- Closes the battery opening in the belly of a small cat toy that runs on the floor and shakes at 130 Hz.
- Only a tool may open it, and the screw must stay with it when it is off.
- Measured from the floor under the toy's tail, x to the nose, z up:
  - body's seam at z 6.4, outline from a rounded tail at x 2.9 to half widths of 4.4 at x 6.9 and 5.4 at x 20.9;
  - ahead of x 20.9 the belly plate lies from z 4 to 5.2, with a 6.4 mm wide gap above it and a switch at z 6.5, whose knob passes down through a slot in the plate: slot from x 21.85, knob from x 22.35;
  - button cell, 11.6 mm across, 5.4 mm thick, on edge, centre x 13.9, z 8.8;
  - screw at x 6.5: 1.4 × 7 mm, the first 3.8 mm a plain 1 mm shank, head 2.7 × 1.15 mm; the body's thread starts at z 9.
- 300,000 a year.

The cell hangs down to z 3, well below the seam, so the door is a shallow bowl. Its underside is at z 2, which leaves 2 mm to the floor, and its own floor carries the cell. Injection-moulded ABS gives the bowl in one straight pull.

One screw is enough if the front hooks in. A tongue 6.2 mm wide reaches 1.1 mm over the belly plate and ends 0.15 mm under the switch and 0.35 mm behind its knob.

The screw's head seats at z 5.2, inside a 4.8 mm cup that guards it. Above the seat is a lip with a 1.2 mm bore, 0.7 mm long. The 1.4 mm thread is driven through it once, then the 1 mm shank turns free. On opening, the thread meets the lip after 3.1 mm, when only its tapered point is still in the body's hole, so the screw can't fall out.

The part in CadQuery (millimetres):

```python
"""Cell door."""

import math
import cadquery as cq

BULGE_Z = 2  # underside of the cell door
BELLY_Z = 4
DECK_Z = 6.4  # seam between door and lower shell
FLANGE_Z = 9.6
SEAM_Z = 10.6  # top of the side profile, clear above the door
WALL = 1
FIT = 0.2  # clearance between two mouldings, or across a moulded pocket
PLAY = 0.05
LEAD_IN = 0.3
OVERRUN = 20  # the side profile runs out this far each way
TRIM = 0.1  # lofts run this far past the face that ends them
WAIST_X = 21
WAIST_Y = 5.45
DOOR_X = 20.9  # the belly's edge ahead of the door
TUB_SIDE = [(2.3, 0), (6.8, 4.5), (WAIST_X, WAIST_Y), (25.5, WAIST_Y), (37.5, 4.3), (38, 4.9)]
TUB_CORNERS = (1.2, 6, 1.8)  # radii at tail, cheek and nose
TUB_DRAFT = 1.5
FLOOR_Z = BELLY_Z + 1.2
DOOR_TAIL_Z = 5
DOOR_REAR = [(8.2, DOOR_TAIL_Z), (10.2, 2.7), (12.3, BULGE_Z)]
DOOR_FRONT = [(16.6, BULGE_Z), (19.3, 2.7), (DOOR_X - FIT, BELLY_Z)]
DOOR_LEAN = 0.5  # of each side, from seam to underside
DOOR_ROUND = 0.4
SEAM_BREAK = 0.15
CUP_D = 4.8  # guard round the screw's head
CUP_Z = 4
TONGUE_W = 6.2
TONGUE_L = 1.1
TONGUE_TOP = DECK_Z - PLAY
SCREW_X = 6.5
SHANK_D = 1  # plain shank under the head: the screw's thread lets go of the body before it meets the door's lip
SCREW_HEAD_D = 2.7
SCREW_SEAT_Z = 5.2
KEEPER_D = SHANK_D + FIT  # the door's lip: the thread is driven through it once, and then holds the screw in the door
KEEPER_L = 0.7
CLEAR_D = 1.5
CELL_D = 11.6
CELL_X = 13.9
BAY_L = CELL_D + FIT


def tan(degrees):
    return math.tan(math.radians(degrees))


def flipped(points):
    """The other half of a plan, running back."""
    return [(x, -y) for x, y in reversed(points) if y]


def door_plan(z, inset=0):
    """The rear of the lower shell's outline at the door's seam."""
    lean = (FLANGE_Z - DECK_Z) * tan(TUB_DRAFT)
    side = [(x + lean, y - lean if y else 0) for x, y in TUB_SIDE[:4]]
    points = (side + flipped(side))[::-1]
    plan = cq.Wire.makePolygon([cq.Vector(x, y, z) for x, y in points], close=True)
    if inset:
        plan = plan.offset2D(-inset, "intersection")[0]
    corners = sorted(plan.Vertices(), key=lambda v: v.X)[:3]
    return plan.fillet2D(max(TUB_CORNERS[0] - inset, LEAD_IN), corners)


def door_profile(inset=0):
    """The door from the side: flat under the tail, then the bulge over the cell."""
    profile = (
        cq.Workplane("XZ")
        .moveTo(*DOOR_FRONT[-1])
        .lineTo(DOOR_FRONT[-1][0], SEAM_Z)
        .lineTo(0, SEAM_Z)
        .lineTo(0, DOOR_TAIL_Z)
        .lineTo(*DOOR_REAR[0])
        .threePointArc(*DOOR_REAR[1:])
        .lineTo(*DOOR_FRONT[0])
        .threePointArc(*DOOR_FRONT[1:])
        .close()
    )
    if inset:
        profile = profile.offset2D(-inset)
    return profile


def door_outside():
    edge = DECK_Z - SEAM_BREAK
    plans = [door_plan(BULGE_Z - TRIM, DOOR_LEAN), door_plan(edge), door_plan(DECK_Z, SEAM_BREAK)]
    outside = (
        cq.Workplane(obj=cq.Solid.makeLoft(plans, True))
        .intersect(door_profile().extrude(OVERRUN, both=True))
        .edges()
        .filter(lambda e: e.Center().z < DOOR_TAIL_Z + PLAY)
        .filter(lambda e: e.Center().x < CUP_D or abs(e.Center().y) > WALL)
        .fillet(DOOR_ROUND)
    )

    cup = cq.Workplane("XY", origin=(SCREW_X, 0, CUP_Z))
    outside = (
        outside.union(cup.circle(CUP_D / 2).extrude(edge - CUP_Z - WALL / 2))
        .cut(cup.circle((SCREW_HEAD_D + FIT) / 2).extrude(SCREW_SEAT_Z - CUP_Z))
        .cut(cup.circle(KEEPER_D / 2).extrude(DECK_Z))
    )

    # tongue, which hooks over the belly
    root, tip, under = DOOR_X - WALL / 2, DOOR_X + TONGUE_L, FLOOR_Z + FIT / 2
    tongue = (
        cq.Workplane("XZ")
        .polyline([(root, under), (tip - LEAD_IN, under), (tip, under + LEAD_IN), (tip, TONGUE_TOP), (root, TONGUE_TOP)])
        .close()
        .extrude(TONGUE_W / 2, both=True)
    )
    return outside.union(tongue)


def door_room():
    """The hollow of the bulge, whose floor carries the cell, and the recess over the screw's lip."""
    plans = [door_plan(BULGE_Z, DOOR_LEAN + WALL), door_plan(DECK_Z, WALL)]
    ahead = cq.Workplane("XY", origin=(CELL_X - BAY_L / 2 + WALL / 2, 0, 0)).box(
        OVERRUN, OVERRUN, OVERRUN, centered=(False, True, True)
    )
    recess = (
        cq.Workplane("XY", origin=(SCREW_X, 0, DECK_Z))
        .circle(CLEAR_D / 2)
        .extrude(-(DECK_Z - SCREW_SEAT_Z - KEEPER_L))
    )
    return (
        cq.Workplane(obj=cq.Solid.makeLoft(plans, True))
        .intersect(door_profile(WALL - PLAY).extrude(OVERRUN, both=True))
        .intersect(ahead)
        .union(recess)
    )


result = door_outside().cut(door_room())
```
